On a robot's lift, this part joins the arm to the guide block and the drive belt. The datum is the centre of the block's front face; "out" is toward the arm. The block is 34 mm wide, with M4 threads on a 26 mm square. The arm's frame rests 5.5 mm up, with M5 screws 17 and 42.5 mm out and 4 mm dowels 30 mm out, all 31.5 mm to either side. A 36 mm motor hangs from it, 31 mm out. The 15 mm belt runs 32.5 mm to one side, its toothed face 25.6 mm behind the datum, and a bolted clamp plate grips it. The way there is a slot 48 mm wide, 3 to 6 mm behind the datum. Buffers 15 mm behind, in line with the belt, face each other 678 mm apart; travel is 635 mm, and a stop gives 700 N. At the top of the travel the column's head is 36 mm above the datum and reaches 3.7 mm out over it. A sheet-metal flag for the lift's home sensor lies on a face 18.5 mm to the side away from the belt, with two M3 screws 5 mm out, 19.5 and 26.5 mm up. A caught finger loads the block with 93 N m. Make 150 a year.

Arm, block and belt must keep their places under shocks, so I mill them one common part from aluminium plate, with no joint to slip.

The arm rests on a shelf 24.5 mm thick, forked round the motor with a 41 mm wide bay. Behind it a 10 mm wall carries the block's four screws. The block lies against a 4 mm edge cut in the same set-up as its seat, which squares the arm to the rail.

A web 3.5 mm thick passes through the slot, 2 mm clear of its side, to a lug behind it. The lug is 43 mm high, which is the 678 mm between buffers less 635 mm of travel. It meets both buffers and also carries the pad for the belt clamp. A 700 N stop, 12 mm beside the web, twists it with 8.6 N m, or about 50 MPa of shear.

The model, in OpenSCAD:

```openscad
/* Carriage. One piece from the arm's shelf to the lift belt: a web reaches past the block to the buffers' lug, which carries the clamp's pad.
The datum, the centre of the block's front face, is at (71, 0, 29); x runs back toward the rail, so out is -x, and z is up. */

$fn = 96;
eps = 0.01;

PITCH = [[2, 0.4], [2.5, 0.45], [3, 0.5], [4, 0.7], [5, 0.8], [6, 1], [8, 1]];  // M8 is the fine thread
CLEAR = [[2, 2.4], [2.5, 2.9], [3, 3.4], [4, 4.5], [5, 5.5], [6, 6.6]];  // ISO 273 medium
COUNTERBORE = [[2, 4.2], [2.5, 5], [3, 6], [4, 8], [5, 9.5], [6, 11]];
PRESS = 0.02;
BELT = [0.571, 1.17];  // the 5 mm belt: pitch line to the pulley's tip, and to the belt's back

function pitch_r(pitch, teeth) = pitch * teeth / (2 * PI);

// The distance between two pulleys at which an endless belt is taut.
function centres(pitch, large, small, teeth) =
    taut(pitch_r(pitch, large), pitch_r(pitch, small), pitch * teeth, pitch * teeth / 2, 40);

function taut(r1, r2, length, c, steps) =
    steps == 0 ? c :
    let (a = asin((r1 - r2) / c),
         over = 2 * c * cos(a) + r1 * PI * (1 + a / 90) + r2 * PI * (1 - a / 90) - length)
    taut(r1, r2, length, c - over / (2 * cos(a)), steps - 1);

UPPER_ARM = 208;
LIFT_TRAVEL = 635;
ARM_LOWEST = 74;
LIFT_BELT = [5, 15];  // pitch, teeth
COVER_TOP = 774;
BOX_HALF = 17;
LANE_HALF = 48;
RAIL_WIDE = 34;
RAIL_HOLES = [-13, 13];
LIFT_X = 108;
LIFT_Y = -(BOX_HALF + LANE_HALF) / 2;
BUFFER_H = 12;
FRAME_TOP = 34.5;
FRAME_HALF = 38;
CARRIAGE_X = [61, 71];
CARRIAGE_Z = [10, 66];
NECK_HALF = 18.5;
SHELF_X = [22, 59];
MOTOR_BAY = 20.5;
BLOCK_Z = 29;
BLOCK_EDGE = 4;  // the rail's block lies against an edge of that height
NECK_STEP = [66, 59];  // the wall is lower at its back, where it goes under the column's head
LUG_X = [82, 92];  // the lug that meets the buffers
LUG_TOP = COVER_TOP - BUFFER_H - ARM_LOWEST - LIFT_TRAVEL;
FRAME_SCREWS = [28.5, 54];
FRAME_DOWEL = 41;
FRAME_HOLES_Y = 31.5;
BELT_ARM_T = 3.5;
FLAG_SCREWS_X = 66;
FLAG_SCREWS_Z = [48.5, 55.5];
CLAMP_Z = 33.75;
CLAMP_LONG = 21;
CLAMP_HALF = 13;
CLAMP_SCREWS = [LIFT_Y + 10.2, LIFT_Y - 10.2];
ELBOW_MOTOR_X = centres(3, 64, 16, 206) - UPPER_ARM;

BELT_BACK = LIFT_X - pitch_r(LIFT_BELT[0], LIFT_BELT[1]) - BELT[1];  // the back of the lift belt's front run
BELT_LAND = LIFT_X - pitch_r(LIFT_BELT[0], LIFT_BELT[1]) + BELT[0];
BELT_ARM_Y = -NECK_HALF - BELT_ARM_T;

front = SHELF_X[0];
back = SHELF_X[1];
face = CARRIAGE_X[1];
edge = -RAIL_WIDE / 2;
far = LIFT_Y - CLAMP_HALF;
clamp_z = [CLAMP_Z - CLAMP_LONG / 2, CLAMP_Z + CLAMP_LONG / 2];

// A block between two values on each axis.
module block(x, y, z) {
    translate([x[0], y[0], z[0]])
        cube([x[1] - x[0], y[1] - y[0], z[1] - z[0]]);
}

// Holes go down from the origin.
module hole(d, depth) {
    translate([0, 0, -depth])
        cylinder(d = d, h = depth + eps);
}

module tapped(d, depth) {
    hole(d, depth);
    hole(d - lookup(d, PITCH), depth + 3 * lookup(d, PITCH));
}

module counterbored(d, depth, sink) {
    hole(lookup(d, CLEAR), depth);
    hole(lookup(d, COUNTERBORE), sink);
}

module motor_bay() {
    hull()
        for (x = [ELBOW_MOTOR_X - 100, ELBOW_MOTOR_X])
            translate([x, 0])
                circle(MOTOR_BAY);
}

module shelf() {
    translate([0, 0, CARRIAGE_Z[0]])
        linear_extrude(FRAME_TOP - CARRIAGE_Z[0])
            difference() {
                // inner corners of radius 6.5, outer corners of radius 2
                offset(r = 2) offset(r = -8.5) offset(delta = 6.5)
                    polygon([
                        [front, -FRAME_HALF], [back, -FRAME_HALF], [back, BELT_ARM_Y], [face, BELT_ARM_Y],
                        [face, NECK_HALF], [back, NECK_HALF], [back, FRAME_HALF], [front, FRAME_HALF]
                    ]);
                motor_bay();
            }
}

module wall() {
    difference() {
        block(CARRIAGE_X, [BELT_ARM_Y, NECK_HALF], CARRIAGE_Z);
        block([NECK_STEP[0], face + eps], [BELT_ARM_Y - eps, NECK_HALF + eps], [NECK_STEP[1], CARRIAGE_Z[1] + eps]);
    }
}

module lug() {
    translate([0, 0, CARRIAGE_Z[0]])
        linear_extrude(LUG_TOP - CARRIAGE_Z[0]) {
            offset(r = -6.5) offset(delta = 6.5)
                polygon([
                    [face - eps, BELT_ARM_Y], [LUG_X[0], BELT_ARM_Y], [LUG_X[0], far],
                    [LUG_X[1], far], [LUG_X[1], -NECK_HALF], [face - eps, -NECK_HALF]
                ]);
            // the edge for the rail's block
            translate([face - eps, BELT_ARM_Y])
                square([BLOCK_EDGE + eps, edge - BELT_ARM_Y]);
        }
}

module clamp_pad() {
    difference() {
        block([LUG_X[1] - eps, BELT_LAND], [far, -NECK_HALF], clamp_z);
        // the clamp seats beside the belt
        block([BELT_BACK, BELT_LAND + eps], [LIFT_Y - 8, LIFT_Y + 8], [clamp_z[0] - eps, clamp_z[1] + eps]);
    }
}

difference() {
    union() {
        shelf();
        wall();
        lug();
        clamp_pad();
    }

    // clamp screws
    for (y = CLAMP_SCREWS)
        translate([BELT_LAND, y, CLAMP_Z])
            rotate([0, 90, 0])
                tapped(3, 6.5);

    // screws into the rail's block
    for (y = RAIL_HOLES, z = RAIL_HOLES)
        translate([45, y, BLOCK_Z + z])
            rotate([0, -90, 0])
                counterbored(4, face - 45 + eps, face - 45 - 6);

    // frame screws and dowels
    for (side = [1, -1]) {
        for (x = FRAME_SCREWS)
            translate([x, side * FRAME_HOLES_Y, FRAME_TOP])
                tapped(5, 12);
        translate([FRAME_DOWEL, side * FRAME_HOLES_Y, FRAME_TOP])
            hole(4 - PRESS, 8);
    }

    // flag screws
    for (z = FLAG_SCREWS_Z)
        translate([FLAG_SCREWS_X, NECK_HALF, z])
            rotate([-90, 0, 0])
                tapped(3, 7);
}
```
